Body of a three-pole, 630 A fuse switch on busbars. Datum: centreline x, fuse middle y, front edge z = 0.

- Fuses at x = 0 and ±82: 75 mm wide and long, back to z = -52.5.
- Upper contact bars: front face z = -55.5; their jaws, 28 x 36 mm, stand forward at y = 41.5 to 77.5.
- Lower bars: z = -55.5 to -60.5; M10 terminals at y = -109, 35 Nm, nut 16 mm across flats.
- Busbar faces at z = -93; nothing may pass them.
- Busbar clamps: M6 set screws at (x, y) = (-56, 60), (0, 0) and (53, -60), turned from the front with a 3 mm key.
- Cover arms: x = ±114.5 to ±120.3, pivot y = -115, z = -26.5, rim radius 40, opening 70 degrees. With 400 N on the handle, each arm loads its pivot with 240 N, rearwards while opening, forwards while closing. The cover must lift off when open and also fit at the other end.
- End shrouds catch at y = ±118.5, z = -15.
- 690 V between poles, 8 kV impulse; -25 to +55 °C; heat must escape.
- 12,000 a year.

The base must insulate, guide and carry a hinge, so one injection moulding in PA6-GF30 V0 does all three.

The floor is stepped. Above, it lies in front of the contact bars, with 28.6 x 36.6 mm openings for the jaws. Below, it lies behind them at z = -60.5, so that the terminals are reached from the front. Partitions at x = ±41, 3.2 mm thick at the root, rise to z = 25 between the fuses.

Hexagonal traps, 16.5 mm across flats, keep the terminal nuts from turning. Their hold at 35 Nm needs a test.

Studs of 10 mm carry the arms while closing. Pads under the 40 mm rims take the rearward 240 N while opening. Both are repeated at the other end, so the cover can change ends.

Rows of 2.4 mm slots in the side walls let heat out and keep fingers out; side slides form them. Rear rails end 0.3 mm short of the bars and lean on them under a hard push.

The part in CadQuery (millimetres):

```python
"""Base."""

from math import cos, radians, sin, tan
import cadquery as cq

HALF = 125
POLES = (-82, 0, 82)
WALL, THIN, PLAY, DRAFT = 2.5, 1.8, 0.3, 0.55
SLOPE = tan(radians(DRAFT))
M6 = 6
BARS = (60, 0, -60)
BAR_FACE = -93
LANES = (26, 0, -29)  # each clamp from its pole, so that the key passes the jaws
CLAMPS = [(p + lane, bar) for p, lane, bar in zip(POLES, LANES, BARS)]
HOOK_T = 6
HOOK_LIFT = 7.3
HOOK_TRAVEL = 6.5
CLAMP_SCREW = 20
DISC_H = 2.05
PAD_T = 2.5
PAD_CUP = 1
JAW_IN = 41.5
JAW_W = 36
JAW_Y, JAW_FOOT, JAW_HALF = JAW_IN + JAW_W / 2, -55.5, 14
WASHER_T = 2
CU_W = 36
CU_T = 5
CU_BACK, FOOT_FRONT = JAW_FOOT - CU_T, BAR_FACE + CU_T
SCREW_TOP = FOOT_FRONT + DISC_H + PAD_T - PAD_CUP + CLAMP_SCREW
HEAD_FIX = 91
FIX_X = 9
FOOT_FIX = -24
FEET = [(x, y + FOOT_FIX) for x, y in CLAMPS[1:]]  # the two long straps are screwed to the base at their feet too
TERMINAL_FIX = (15.5, -94)
TERMINAL_Y = -109
STRAP_SCREWS = [(p + s * FIX_X, HEAD_FIX) for p in POLES for s in (-1, 1)]
BAR_SCREWS = [(p + s * TERMINAL_FIX[0], TERMINAL_FIX[1]) for p in POLES for s in (-1, 1)]
BASE_END, BASE_BACK, RIM_END, RIM_STEP, FLOOR_END = 127.5, -74, 124.5, -25, 124
INSIDE, FLOOR, LOW_FLOOR, FLOOR_STEP = HALF - 2, JAW_FOOT + WALL, CU_BACK, -JAW_IN + PLAY
PARTITION_X, PARTITION_TOP, BAY = 41, 25, 39.8
GROOVES, GROOVE_W, GROOVE_DEEP = [-11 - 6 * i for i in range(8)], 2.4, 0.6
VENTS, VENT_L = [16.8 * (i - 2.5) for i in range(6)], 13.5
CATCH_Y, CATCH_Z, CATCH_D, CATCH_LEDGE = 118.5, -15, 5, 1.8
SQUARE_Y, SQUARES = 74.5, (-5, -23.5, -34, -64)
NOTCH, NOTCH_Z, FIN_Y, FIN_X, FIN_BACK = (50.5, 57), -63, 33.5, 84, -91
RAIL_X, RAIL_END, LOW_RIB, TOP_RIB = 110, 72, -98.5, 104
PILOT, BOLT_CUP, NUT_TRAP, TIP_CUP, SCREW_SEAT = 15, 7.8, 8.7, 23.5, SCREW_TOP + 0.5
PIVOT = (-115, -26.5)
STOP_TILT = 10
STUD_D = 10
HUB = 14
RIM = 40
STOP = (25, 35)
STUD_X = 115.7
CHEEK_PAD = 121.2
WELL = BASE_BACK + WALL
LOWER_END = 134.5
SHROUD_X = 122.3


def rect(x0, x1, y0, y1):
    return [(x0, y0), (x1, y0), (x1, y1), (x0, y1)]


def both(side):
    """The whole of a symmetric outline, from its right side."""
    return [(-x, y) for x, y in reversed(side)] + list(side)


def pair(right):
    return right.union(right.mirror("YZ"))


def four(corner):
    return pair(corner.union(corner.mirror("XZ")))


def wall(outline, root, tip, angle=DRAFT):
    """A drafted wall or pocket from z = root to z = tip."""
    return cq.Workplane("XY", origin=(0, 0, root)).polyline(outline).close().extrude(tip - root, taper=angle)


def across(outline, x0, x1):
    """A side view (y, z), extruded from x0 to x1."""
    return cq.Workplane("YZ", origin=(x0, 0, 0)).polyline(outline).close().extrude(x1 - x0)


def along(outline):
    """An end view (x, z), extruded over the length of the base."""
    return cq.Workplane("XZ").polyline(outline).close().extrude(BASE_END, both=True)


def posts(places, d, root, tip):
    """Round bosses or holes, d across at the root."""
    return (
        cq.Workplane("XY", origin=(0, 0, root))
        .pushPoints(places)
        .circle(d / 2)
        .extrude(tip - root, taper=DRAFT)
    )


def nut_traps(places, flats, d, start, grow):
    """Hexagons for the nuts, with round cups for the screw tips."""
    return (
        cq.Workplane("XY", origin=(0, 0, LOW_FLOOR - start))
        .pushPoints(places)
        .polygon(6, flats / cos(radians(30)))
        .extrude(start - NUT_TRAP - grow, taper=DRAFT)
        .union(posts(places, d, LOW_FLOOR - 8, LOW_FLOOR - TIP_CUP - grow))
    )


def swung(y, z, angle):
    """The point (y, z) from the pivot, turned about it."""
    a = radians(angle)
    return PIVOT[0] + y * cos(a) - z * sin(a), PIVOT[1] + y * sin(a) + z * cos(a)


STOP_FACE = [swung(y, HUB, STOP_TILT) for y in STOP]
WALL_LINE = [(INSIDE + (BASE_BACK - 2 * JAW_FOOT) * -SLOPE, BASE_BACK), (INSIDE + JAW_FOOT * SLOPE, JAW_FOOT), (INSIDE, 0)]


def hinge_windows():
    """Openings in the floor behind the pivot stud and the stop."""
    windows = cq.Workplane("XY")
    for (y0, z0), (y1, z1) in ([swung(s * STUD_D / 2, 0, 0) for s in (-1, 1)], [(y, z + 1) for y, z in STOP_FACE]):
        flare = PLAY + (z0 - BASE_BACK) * tan(radians(2.2))
        windows = windows.union(
            across([(y0 - PLAY, z0), (y1 + PLAY, z1), (y1 + flare, BASE_BACK), (y0 - flare, BASE_BACK)], 100, HALF)
        )
    return windows.intersect(
        along([(STUD_X - 3.5, BASE_BACK), (CHEEK_PAD + 0.6, BASE_BACK), (CHEEK_PAD - 0.1, 0), (STUD_X - 0.5, 0)])
    )


def hinge_well():
    """The room in the floor for a hinge arm."""
    well = across([(-BASE_END, FLOOR), (-BASE_END + 1.5, WELL), (-69.5, WELL), (-51, FLOOR)], RAIL_X, HALF)
    return well.intersect(wall(rect(RAIL_X + 1.1, SHROUD_X, -LOWER_END, 0), FLOOR, WELL))


def make_side():
    side = along(WALL_LINE + [(HALF, 0), (HALF, BASE_BACK)])
    for y in (FIN_Y, -FIN_Y):  # fins over the gaps between the busbars
        side = side.union(wall(rect(FIN_X, INSIDE + 0.6, y - 1.1, y + 1.1), JAW_FOOT, FIN_BACK))
    side = side.cut(
        cq.Workplane("YZ", origin=(HALF, 0, 0))
        .pushPoints([(0, z) for z in GROOVES])
        .rect(2 * BASE_END, GROOVE_W)
        .extrude(-GROOVE_DEEP)
    )
    # vents, catch holes, steps and notches
    vents = (
        cq.Workplane("YZ", origin=(HALF, 0, 0))
        .pushPoints([(y, z) for y in VENTS for z in GROOVES])
        .slot2D(VENT_L, GROOVE_W)
        .extrude(-4)
    )
    catches = (
        cq.Workplane("YZ", origin=(HALF, 0, 0))
        .pushPoints([(s * CATCH_Y, CATCH_Z) for s in (1, -1)])
        .circle(CATCH_D / 2)
        .extrude(-4)
        .cut(across(rect(-BASE_END, BASE_END, CATCH_Z + CATCH_LEDGE, CATCH_Z + CATCH_D), HALF - 4, HALF))
    )
    squares = (
        cq.Workplane("YZ", origin=(HALF, 0, 0))
        .pushPoints([(s * SQUARE_Y, z) for s in (1, -1) for z in SQUARES])
        .rect(6, 3.6)
        .extrude(-4)
    )
    side = side.cut(vents).cut(catches).cut(squares)
    for outline in (rect(RIM_END, BASE_END, RIM_STEP, 0), rect(*NOTCH, BASE_BACK, NOTCH_Z)):
        corner = across(outline, HALF - 4, HALF)
        side = side.cut(corner).cut(corner.mirror("XZ"))
    return side


def make_base():
    side = make_side()
    (y0, z0), (y1, z1) = STOP_FACE
    # pivot stud and stop, both cored
    hinge = (
        cq.Workplane("YZ", origin=(STUD_X, 0, 0))
        .center(*PIVOT)
        .circle(STUD_D / 2)
        .extrude(INSIDE + 0.6 - STUD_X)
        .union(across([(y0, z0), (y1, z1), (y1 - 0.1, -3.2), (y1 - 2.3, 0), (y0 + 0.1, 0)], STUD_X, INSIDE + 0.6))
        .cut(wall(rect(STUD_X - 1, HALF, PIVOT[0] - 1.1, PIVOT[0] + 1.1), PIVOT[1] - STUD_D / 2, PIVOT[1] + 2))
        .cut(wall(rect(STUD_X - 1, CHEEK_PAD - 1, y0 + 3.5, y0 + 5.3), 0, -4))
    )
    # under the arm's rim
    pad = wall(rect(STUD_X - 1, INSIDE, PIVOT[0] + 8, PIVOT[0] + 12), WELL, FLOOR).cut(
        cq.Workplane("YZ", origin=(STUD_X, 0, 0)).center(*PIVOT).circle(RIM + PLAY).extrude(10, both=True)
    )
    # the wall is thickened at the hinge, clear of the shroud's plate and catch
    cheek = across(
        [(-FLOOR_END + 0.5, WELL), (-FLOOR_END + 1.1, -20), (-114, -20), (-113.7, -WALL - PLAY), (y0 + 1, -WALL - PLAY), (y0 + 1.1, 0), (-79.5, 0), (-78.7, WELL)],
        0,
        HALF,
    ).intersect(
        along([(CHEEK_PAD, 0), (INSIDE + 0.6, 0), (INSIDE + 0.6 - WELL * SLOPE, WELL), (CHEEK_PAD + WELL * SLOPE, WELL)])
    )
    terminals, bolts = [(p, TERMINAL_Y) for p in POLES], [(p, -JAW_Y) for p in POLES]
    under = [(FLOOR_END, JAW_FOOT), (FLOOR_STEP + WALL + 0.2, JAW_FOOT), (FLOOR_STEP + WALL, LOW_FLOOR - WALL), (-FLOOR_END, LOW_FLOOR - WALL)]
    hook_stop = FOOT_FRONT + HOOK_LIFT + HOOK_T + HOOK_TRAVEL

    # with the troughs of the hinge arms, and the ribs that brace them
    rail = across(
        [(FLOOR_END, JAW_FOOT), (FLOOR_END, LOW_FLOOR - WALL), (FLOOR_END - 0.2, BASE_BACK), (68.5, BASE_BACK), (50, JAW_FOOT)],
        0,
        HALF,
    ).intersect(wall(rect(RAIL_X - 1.1, INSIDE + 0.6, 0, BASE_END), JAW_FOOT, BASE_BACK))
    rail = rail.union(rail.mirror("XZ"))
    rail = rail.union(wall(rect(RAIL_X - 1.1, RAIL_X + 1.1, LOW_RIB - 2, RAIL_END), JAW_FOOT, BAR_FACE + PLAY))
    for x, y in ((-5, LOW_RIB), (FIN_X, TOP_RIB)):
        rail = rail.union(wall(rect(x, INSIDE + 0.4, y - 1.1, y + 1.1), JAW_FOOT, FIN_BACK))
    rail = rail.cut(along([(INSIDE - 0.5, BASE_BACK), (RAIL_X + 2, BAR_FACE), (HALF, BAR_FACE), (HALF, BASE_BACK)]))
    rail = rail.cut(across(under + both([(FLOOR_END, 0)]), -HALF, HALF))

    # Partition, raised between the fuses, and stepped floor
    base = wall(rect(PARTITION_X - 1.6, PARTITION_X + 1.6, -FLOOR_END, FLOOR_END), LOW_FLOOR, PARTITION_TOP)
    base = base.intersect(across(under + both([(BAY - 4, PARTITION_TOP), (BAY - 1, -WALL), (FLOOR_END, -WALL)]), 0, HALF))
    base = base.union(
        across(under + [(-FLOOR_END, LOW_FLOOR), (FLOOR_STEP, LOW_FLOOR), (FLOOR_STEP + 0.2, FLOOR), (FLOOR_END, FLOOR)], 0, INSIDE)
    )
    base = base.union(wall(rect(0, 15, FLOOR_END, BASE_END), JAW_FOOT, FLOOR, angle=0))  # gate tab
    base = base.union(wall(rect(27, 29, FLOOR_STEP + 1.5, FLOOR_END), JAW_FOOT, BASE_BACK))  # barrier between the straps
    # Cross ribs, and a rail that leans on the bars under load
    base = base.union(wall(rect(-5, RAIL_X + 0.6, TOP_RIB - 1.1, TOP_RIB + 1.1), FLOOR, RIM_STEP))
    base = pair(base.union(rail))
    for p in POLES:  # the upper jaws stand through the floor
        base = base.cut(
            wall(rect(p - JAW_HALF - PLAY, p + JAW_HALF + PLAY, JAW_IN - PLAY, JAW_IN + JAW_W + PLAY), FLOOR, JAW_FOOT, angle=0)
        )
        for s in (1, -1):  # ribs guide the terminal bars
            x = p + s * (CU_W / 2 + 1.2)
            base = base.union(wall(rect(x - 1, x + 1, FLOOR_STEP - 10, FLOOR_STEP + 1), LOW_FLOOR, JAW_FOOT))

    # Screw bosses, cups for the jaw bolts, nut traps and seats of the clamp screws
    base = base.union(posts(STRAP_SCREWS, 10, FLOOR, JAW_FOOT + PILOT + 2))
    base = base.cut(posts(STRAP_SCREWS, 3.9, JAW_FOOT, JAW_FOOT + PILOT))
    base = base.union(posts(BAR_SCREWS, 10, LOW_FLOOR - WALL, LOW_FLOOR - PILOT - 2))
    base = base.cut(posts(BAR_SCREWS, 3.9, LOW_FLOOR, LOW_FLOOR - PILOT))
    for foot, floor in zip(FEET, (FLOOR, LOW_FLOOR)):
        base = base.union(posts([foot], 10.5, floor - WALL, FOOT_FRONT))
        base = base.cut(posts([foot], 5.5, floor, FOOT_FRONT + PILOT + 2))
    base = base.cut(posts(FEET, 3.9, FOOT_FRONT, FOOT_FRONT + PILOT))
    for d, depth in ((22.5, WALL + THIN), (19.5, BOLT_CUP + 1.7)):
        base = base.union(posts(bolts, d, LOW_FLOOR - WALL, LOW_FLOOR - depth))
    for d, depth in ((19, WASHER_T + PLAY), (16, BOLT_CUP)):
        base = base.cut(posts(bolts, d, LOW_FLOOR, LOW_FLOOR - depth))
    base = base.union(nut_traps(terminals, 21, 15, WALL, 2))
    base = base.cut(nut_traps(terminals, 16.5, 11, 0, 0))
    base = base.union(posts(CLAMPS[:2], 10.5, JAW_FOOT, hook_stop))
    base = base.union(posts(CLAMPS[2:], 10.5, LOW_FLOOR - WALL, hook_stop))
    base = base.union(posts(CLAMPS[2:], 10.5, LOW_FLOOR, FLOOR + 6))
    base = base.cut(posts(CLAMPS, M6 + 0.7, hook_stop, SCREW_SEAT))
    base = base.cut(posts(CLAMPS, 4.6, FLOOR + 6, SCREW_SEAT))
    base = base.cut(four(hinge_well()))
    base = base.union(pair(side)).union(four(cheek)).union(four(pad))
    base = base.cut(four(hinge_windows()))
    return base.union(four(hinge))


result = make_base()
```
